Cover for the hand hole in a robot's cast base, through which the cable harness is changed.

- Datum: the floor, and the outer edge of the base's foot.
- Hole: 230 mm wide, from 20 to 144 mm above the floor, in an upright cast face. That face can be set back from the foot's edge by whatever the cover needs.
- Above it is a milled, level rim, 173 mm up, reaching 33 mm in from the edge. It has five M6 threads 16 mm in, at 0, ±50 and ±100 mm from the hole's middle.
- The box round the hole is 262 mm long.
- Nothing may stand out past the foot's edge, or touch the floor.
- Weld shop: dust, splashes, knocks from boots. The room behind is open below, so no seal is needed.
- 400 a year.

Only the top rim is milled and threaded, so the cover hangs from it: an angle with one bend. Its 33 mm flange lies on the rim and takes the five screws through slots, 6.6 mm wide and 11 mm long across the flange. The upright leg hangs in front of the cast face and needs no machining behind it.

The sheet is 2.28 mm mild steel, laser-cut, bent once and painted. The inside radius equals the sheet's thickness.

The face behind the leg and the foot's edge are both raw castings, and can each lie some 2 mm off the machined threads. Round 6.6 mm holes would give only 0.3 mm each way, so the leg could foul the face before the screws enter, or stand out past the foot. The slots give 2.5 mm each way, and the cover is set flush with the foot as it is screwed down. The 10 mm screw heads still bear on both sides of each slot.

The base's designer is asked to set the face back 8 mm from the foot's edge, and to break the rim's outer edge by 1 mm. With the foot 2 mm in and the face 2 mm out, 4 mm are left for the 2.28 mm sheet, and the broken edge clears the inside of the bend.

That leaves a gap of 5.7 mm behind the leg, or 9.7 mm at most. A boot can press the leg's lower end in until it rests on the iron. Over its 161 mm that bends the sheet to 3 x 210,000 x 5.72 x 2.28 / (2 x 161²) = some 160 N/mm², under the steel's 235, so it springs back. At the widest gap it would be some 270 N/mm², and a hard kick can leave the leg slightly bent in.

The leg ends 10 mm above the floor and the cover is 262 mm long. It therefore overlaps the hole by 10 mm below, 16 mm at each end and 29 mm above, enough to turn away splashes and dirt from in front. Some dust can drift in through the gap behind the leg, as it can from below, where the room is open. With every screw on top, the cover comes off from above with one key.

The model, in FreeCAD:

```python
"""Side cover. It shuts the hand hole through which the harness is changed.

x counts from the hole's middle and z from the floor; the foot's outer edge lies at y = -353, and y grows inward.
"""

import math
import FreeCAD as App
import Part
from FreeCAD import Vector

CLEARANCE = {3: 3.4, 4: 4.5, 5: 5.5, 6: 6.6, 8: 9, 10: 11, 12: 13.5, 16: 17.5}
FOOT_RIGHT = -353
SOLE = 8
SIDE_BOX = (131, 170)  # half length, top
SIDE_COVER_T, SIDE_RIM = 2.28, (SIDE_BOX[1] + 3, FOOT_RIGHT + 33)  # the cover is bent to its own thickness; the rim that it lies on: top, inner edge
SIDE_FACE = FOOT_RIGHT + SIDE_COVER_T  # the leg's back; the raw face behind it lies 8 in from the foot's edge
SIDE_COVER_SLOT = 11  # long, so that the cover can be set flush with the raw foot
SIDE_COVER_SCREWS = [(x, -337) for x in (-100, -50, 0, 50, 100)]
SIDE_COVER_SCREW_SIZE = 6


def line(a, b):
    return Part.LineSegment(a, b).toShape()


def arc(a, b, c):
    return Part.Arc(a, b, c).toShape()


def slot(at, length, d, floor, top):
    """A clearance slot, along y."""
    (x, y), r = at, d / 2
    half = (length - d) / 2
    a, b = Vector(x + r, y - half, floor), Vector(x + r, y + half, floor)
    c, e = Vector(x - r, y + half, floor), Vector(x - r, y - half, floor)
    wire = Part.Wire([
        line(a, b),
        arc(b, Vector(x, y + half + r, floor), c),
        line(c, e),
        arc(e, Vector(x, y - half - r, floor), a),
    ])
    return Part.Face(wire).extrude(Vector(0, 0, top - floor))


t, (top, inner) = SIDE_COVER_T, SIDE_RIM


def point(y, z):
    return Vector(-SIDE_BOX[0], y, z)


# the bend: radius t inside and 2 * t outside, about one centre
bend_y, bend_z = SIDE_FACE + t, top - t
k = math.sqrt(0.5)

profile = Part.Wire([
    line(point(FOOT_RIGHT, SOLE + 2), point(SIDE_FACE, SOLE + 2)),
    line(point(SIDE_FACE, SOLE + 2), point(SIDE_FACE, bend_z)),
    arc(point(SIDE_FACE, bend_z), point(bend_y - t * k, bend_z + t * k), point(bend_y, top)),
    line(point(bend_y, top), point(inner, top)),
    line(point(inner, top), point(inner, top + t)),
    line(point(inner, top + t), point(bend_y, top + t)),
    arc(point(bend_y, top + t), point(bend_y - 2 * t * k, bend_z + 2 * t * k), point(FOOT_RIGHT, bend_z)),
    line(point(FOOT_RIGHT, bend_z), point(FOOT_RIGHT, SOLE + 2)),
])
cover = Part.Face(profile).extrude(Vector(2 * SIDE_BOX[0], 0, 0))

d = CLEARANCE[SIDE_COVER_SCREW_SIZE]
cover = cover.cut([slot(at, SIDE_COVER_SLOT, d, top - 1, top + t + 1) for at in SIDE_COVER_SCREWS])

result = cover
Part.show(result)
```
